Plain bearing for the inner end of a track axle in a throwable robot. Zero is the inner face of the 5 mm aluminium wall that holds it; positive is toward the wheel.

- Seat in the wall: 11 mm reamed bore, 0 to 5.
- Axle journal: 8.97 mm, hardened and ground, up to 358 rpm, greased.
- Landing load: 7 kN on the wheel, centred at 56. The axle's other bearing is centred at 34.5, so about 4.9 kN arrives here.
- A retaining clip on the axle, 14 mm across, has its outer face at -1.15. It must run against this part when the wheel is pulled outward.
- Before the axle is fitted, the output gear has to rest on this part by a recess 11.4 mm across, from 5.3 to 8.15.
- 1000 a year.

The 4.9 kN comes as a blow on a small journal. Even if only the 5 mm inside the wall carry it, that is 4900 / (9 x 5) = 109 MPa, which drawn phosphor bronze bears and a small ball bearing wouldn't.

The bush is 11.04 mm outside, a 0.04 mm press in its seat. I bore it 9.05 mm; pressing in closes it by about 0.03, which leaves 0.05 mm of play on the journal for grease.

It is longer than the wall is thick. Its body runs to 8 mm, so 3 mm stand out and carry the gear's recess, loosely, until the axle comes through. On the inner side a flange 14 mm across and 1 mm thick gives the clip a bronze face to run on, 0.15 mm away, and stops the bush when it is pressed home. Both ends are chamfered 0.25 mm. It is turned from bar.

The model, in FreeCAD:

```python
"""Inner bush. z = 0 is the inner face of the wall, as in the brief, but z points away from the wheel: the body runs to -8 and the flange to +1."""

import FreeCAD as App
import Part
from FreeCAD import Vector

BUSH_FLANGE_T = 1
LEAD_IN = 0.3
INNER_D, INNER_BUSH_D, INNER_BUSH_L, INNER_FLANGE_D = 9, 11, 8, 14  # the axle's inner journal and its bush


def steps(*runs, lead=LEAD_IN):
    """One side of a stepped shaft from runs (diameter, from, to), chamfered at both ends."""
    side = [(d / 2, z) for d, a, b in runs for z in (a, b)]
    (r0, z0), (r1, z1) = side[0], side[-1]
    return [(r0 - lead, z0), (r0, z0 + lead), *side[1:-1], (r1, z1 - lead), (r1 - lead, z1)]


def sleeve(side, bore, lead=LEAD_IN):
    """Half section of a bored piece with a lead-in at both mouths."""
    z0, z1, r = side[0][1], side[-1][1], bore / 2
    return [*side, (r + lead, z1), (r, z1 - lead), (r, z0 + lead), (r + lead, z0)]


BUSH_TIGHT, BUSH_PLAY, BUSH_LEAD = 0.04, 0.05, 0.25


def bush_section(axle, seat, length, flange):
    """Outside and bore. The bore closes by 0.03 when the bush is pressed in, which leaves 0.05 of play on the journal."""
    return steps((seat + BUSH_TIGHT, -length, 0), (flange, 0, BUSH_FLANGE_T), lead=BUSH_LEAD), axle + BUSH_PLAY


INNER_BUSH = bush_section(INNER_D, INNER_BUSH_D, INNER_BUSH_L, INNER_FLANGE_D)
profile = sleeve(*INNER_BUSH, BUSH_LEAD)

points = [Vector(x, 0, z) for x, z in profile]
section = Part.Face(Part.makePolygon(points + points[:1]))

result = section.revolve(Vector(0, 0, 0), Vector(0, 0, 1), 360)
Part.show(result)
```
